Design the handle by which a gloved hand lifts the glass lid of a spin coater. Distances run forward from the lid's centre, heights from the top of the glass, which is level with the deck.

- The glass ends at 107.5 mm, the deck at 118 mm.
- Two M3 × 10 screws come up through the glass at x ±12, 98.5 mm. They reach 3.5 mm above it. A rubber pad, 0.4 mm thick when clamped, lies from 95.5 to 105.5 mm.
- When the lid shuts, the handle must land on a bar of non-magnetic stainless steel 304 on the deck: 28 mm long, 4 mm wide, centred at 115.5 mm, its top at 3.2 mm.
- Two sensors in the deck, at x ±9, 114 mm, must each find a magnet 4 mm across and 2 mm high above them.
- At most 47 mm high.
- Normal pull up to 15 N, misuse 50 N.

Needed: 300 a year.

A gloved finger needs an edge to hook under, so the handle has one constant section with a lip on top. The lip overhangs the hollow behind it by about 4 mm. The section is milled from either end in aluminium 6061, 41 mm wide, then the underside with its holes; 300 a year would not pay for a mould. The end edges are rounded 1.5 mm for the glove, and the part is powder-coated. The magnets' pockets and the threads are plugged for this, as the magnets have only 0.1 mm of play and a coat of 0.06 mm on each wall would use it up.

The underside has two levels. The foot stands 0.4 mm above the glass, on the pad. The front is stepped up to 3.2 mm and lands on the steel bar, so metal takes the blow of closing and not the glass.

The magnets sit over the sensors in pockets 2.1 mm deep. That sinks them 0.1 mm, so they never strike the bar.

The foot is 3.6 mm thick and tapped through, and the screws end below its top. A 50 N pull at the lip puts about 50 × 19 / 3 = 320 N on the two screws together, which M3 threads carry easily.

CAD program (OpenSCAD, mm):

```openscad
// Handle. The origin lies under the middle of its front face, level with the glass.

$fn = 96;
eps = 0.01;

SQUEEZED = 0.8;  // what is left of a flat gasket's thickness when it is clamped
PAD_T = 0.5;
HANDLE_Y = -121.5;
HANDLE_W = 41;
HANDLE_H = 18.5;
HANDLE_FOOT = 26;
HANDLE_FOOT_TOP = 4;
HANDLE_EDGE_R = 1.5;
HANDLE_SCREWS = [for (i = [-1, 1]) [i * 12, -98.5]];
REST_H = 3.2;
HANDLE_STEP = 10;
HANDLE_WALL = 4.5;
HANDLE_SOLE = SQUEEZED * PAD_T;
HANDLE_SECTION = [
    [0, REST_H], [HANDLE_STEP, REST_H], [HANDLE_STEP, HANDLE_SOLE], [HANDLE_FOOT, HANDLE_SOLE],
    [HANDLE_FOOT, HANDLE_FOOT_TOP, 1.8], [19, HANDLE_FOOT_TOP, 10],
    [HANDLE_WALL, 7, 3.5], [HANDLE_WALL, 12, 3.5], [9, 14.5, 1.8], [7.5, HANDLE_H, 1.8], [0, 15.5, 5]
];  // from the front face, height over the glass, radius
SENSORS = [for (i = [-1, 1]) [i * 9, -114]];
MAGNETS = [for (s = SENSORS) [s.x, s.y - HANDLE_Y]];  // on the sensors' axes
MAGNET_D = 4;
MAGNET_H = 2;
MAGNET_SUNK = 0.1;
GLUE_PLAY = 0.1;

function flat(c) = [c.x, c.y];
function unit(v) = v / norm(v);

// The arc that rounds corner p between a and b, moved into the material by inset.
function rounded(a, p, b, r, inset) =
    let (
        u = unit(p - a),
        v = unit(b - p),
        turn = atan2(cross(u, v), u * v),
        centre = p + (v - u) * r / abs(sin(turn)),
        start = atan2(u.y, u.x) - 90,
        n = max(4, ceil($fn * abs(turn) / 360))
    )
    [for (i = [0:n])
        let (angle = start + turn * i / n)
        centre + (sign(turn) * r - inset) * [cos(angle), sin(angle)]];

// The section with all its sides but the underside moved in by inset.
function outline(corners, inset) =
    let (n = len(corners))
    [for (i = [0:n - 1])
        let (c = corners[i])
        each len(c) == 3
            ? rounded(flat(corners[(i + n - 1) % n]), flat(c), flat(corners[(i + 1) % n]), c[2], inset)
            : [[c.x == 0 ? inset : c.x == HANDLE_FOOT ? c.x - inset : c.x, c.y]]];

// The section across the full width, its ends rounded everywhere but along the underside.
module body() {
    steps = $fn / 4;
    stations = [
        for (side = [-1, 1], i = [0:steps])
            let (angle = 90 * (side < 0 ? i - steps : i) / steps)
            [side * (HANDLE_W / 2 - HANDLE_EDGE_R) + HANDLE_EDGE_R * sin(angle),
             HANDLE_EDGE_R * (1 - cos(angle))]
    ];
    rings = [for (s = stations) [for (p = outline(HANDLE_SECTION, s[1])) [s[0], p.x, p.y]]];
    n = len(rings[0]);
    last = len(rings) - 1;

    polyhedron(
        points = [for (ring = rings) each ring],
        faces = [
            [for (i = [0:n - 1]) i],
            [for (i = [n - 1:-1:0]) last * n + i],
            for (k = [0:last - 1], i = [0:n - 1])
                let (j = (i + 1) % n, a = k * n, b = a + n)
                each [[a + i, b + i, b + j], [a + i, b + j, a + j]]
        ],
        convexity = 6
    );
}

difference() {
    body();
    for (s = HANDLE_SCREWS)
        translate([s.x, s.y - HANDLE_Y, HANDLE_SOLE - 1])
            cylinder(r = 1.5, h = HANDLE_FOOT_TOP - HANDLE_SOLE + 2);
    for (m = MAGNETS)  // pockets of the magnets
        translate([m.x, m.y, REST_H - eps])
            cylinder(d = MAGNET_D + GLUE_PLAY, h = MAGNET_H + MAGNET_SUNK + eps);
}
```
